Two of these carry a small beam under the deck of a toy-sized robot car. The beam holds the front caster.

- Deck and beam are flat plates, each 3 mm thick, with 10 mm between their facing sides.
- Each plate has a cross-shaped opening of two slots, 6.8 x 3.25 mm, one exactly above the other. The part joins the plates there.
- Round holes of 4.8 mm lie 9 mm to each side of the opening's centre and must stay free for rods.
- The caster pushes up with as much as 6 N, shared by the two parts.
- Pupils fit and remove it by hand, many times, without tools.
- The yearly need is 2,000.

A flat piece on edge can fill the gap and snap into both plates, so I cut it from 3 mm acetal by laser. Acetal bends again and again without cracking.

The body is 10 x 10 mm. Its height sets the gap, and its width stops 1.6 mm short of the rod holes. At each end stands a peg 6.6 mm wide, split into two 1.25 mm prongs. Their barbs reach 0.5 mm past each end of the slot and catch on a 45 degree ramp, which pulls the shoulder tight and still lets go by hand.

Prongs only as long as the plate is thick would be strained too much, so the slit between them runs 3.9 mm into the body. The two slits leave 2.2 mm solid in the middle. A notch 0.8 mm wide rounds the outer root of each prong.

CAD program (FreeCAD, mm):

```python
"""Spacer clip."""

import math

import FreeCAD as App
import Part
from FreeCAD import Vector

SHEET = 3  # white acetal, set to each batch as measured; the width of the plates' slots follows it
PLATE = 3  # red acrylic, set to each batch as measured; the pegs' catches follow it
PEG_W = 6.6
PEG_HEAD, HEAD_GAP = 3.4, 2.2  # height beyond the sheet, and room between the two heads
BARB = 0.6
PRONG = 1.25
PEG_DRAW = 0.25  # the barb's 45 degree catch starts so far inside the sheet, and draws the shoulder tight
SLIT_DEEP = 3.9  # into a narrow foot
ROOT_W, ROOT_DEEP = 0.8, 1  # rounds a prong's root beside a narrow shoulder
FOOT_W = 10
SPACER_H = 10


def plate(edges):
    """A solid as thick as the sheet, centred on z = 0, from the closed edges of its outline."""
    face = Part.Face(Part.Wire(edges))
    return face.translated(Vector(0, 0, -SHEET / 2)).extrude(Vector(0, 0, SHEET))


def outline(*corners):
    """A plate through corners (x, y) or (x, y, radius), counterclockwise."""
    points = [Vector(x, y, 0) for x, y, *_ in corners]
    bends = []  # each corner's start and end, and the middle of its arc if it is rounded
    for i, (x, y, *radius) in enumerate(corners):
        point = points[i]
        if not radius:
            bends.append((point, None, point))
            continue
        back = (points[i - 1] - point).normalize()
        ahead = (points[(i + 1) % len(points)] - point).normalize()
        half = back.getAngle(ahead) / 2
        reach = radius[0] / math.tan(half)
        middle = point + (back + ahead).normalize() * (radius[0] / math.sin(half) - radius[0])
        bends.append((point + back * reach, middle, point + ahead * reach))
    edges = []
    for i, (start, middle, end) in enumerate(bends):
        edges.append(Part.LineSegment(bends[i - 1][2], start).toShape())
        if middle is not None:
            edges.append(Part.Arc(start, middle, end).toShape())
    return plate(edges)


def rounded_rectangle(width, height, radius):
    """A plate centred on the origin."""
    x, y = width / 2, height / 2
    return outline((-x, -y, radius), (x, -y, radius), (x, y, radius), (-x, y, radius))


def peg(grip=PLATE, gap=HEAD_GAP):
    """Two barbed prongs that stand on y = 0 and pass through sheets of that thickness; gap lies between their heads."""
    side, catch, top = PEG_W / 2, grip - PEG_DRAW, grip + PEG_HEAD
    tip = side - 0.3
    round_off = (tip - gap / 2) / 2
    prong = outline((side - PRONG, 0), (side, 0), (side, catch), (side + BARB, catch + BARB), (side + BARB, grip + 1, 1), (tip, top, round_off),
                    (gap / 2, top, round_off), (gap / 2, grip + 1.2, 0.5), (side - PRONG, grip, 0.5))
    return Part.makeCompound([prong, prong.mirror(Vector(0, 0, 0), Vector(1, 0, 0))])


def peg_slit(deep=SLIT_DEEP):
    """The round-ended cuts below y = 0 that give a peg's prongs their length and round their roots."""
    cuts = [rounded_rectangle(PEG_W - 2 * PRONG, 2 * deep, 1.5)]
    r = ROOT_W / 2
    for x in (-PEG_W / 2 - r, PEG_W / 2 + r):
        left, right = Vector(x - r, r - ROOT_DEEP, 0), Vector(x + r, r - ROOT_DEEP, 0)
        end = Part.Arc(left, Vector(x, -ROOT_DEEP, 0), right).toShape()
        sides = Part.makePolygon([right, Vector(x + r, ROOT_DEEP, 0), Vector(x - r, ROOT_DEEP, 0), left])
        cuts.append(plate([end] + sides.Edges))
    return Part.makeCompound(cuts)


prongs, slit = peg(), peg_slit()
clip = rounded_rectangle(FOOT_W, SPACER_H, 0.5)
for turn in (0, 180):
    end = App.Placement(Vector(0, 0, 0), App.Rotation(Vector(0, 0, 1), turn)) * App.Placement(Vector(0, SPACER_H / 2, 0), App.Rotation())
    clip = clip.cut(slit.transformed(end.toMatrix()))
    clip = clip.fuse(prongs.transformed(end.toMatrix()))

result = clip.removeSplitter()
Part.show(result)
```
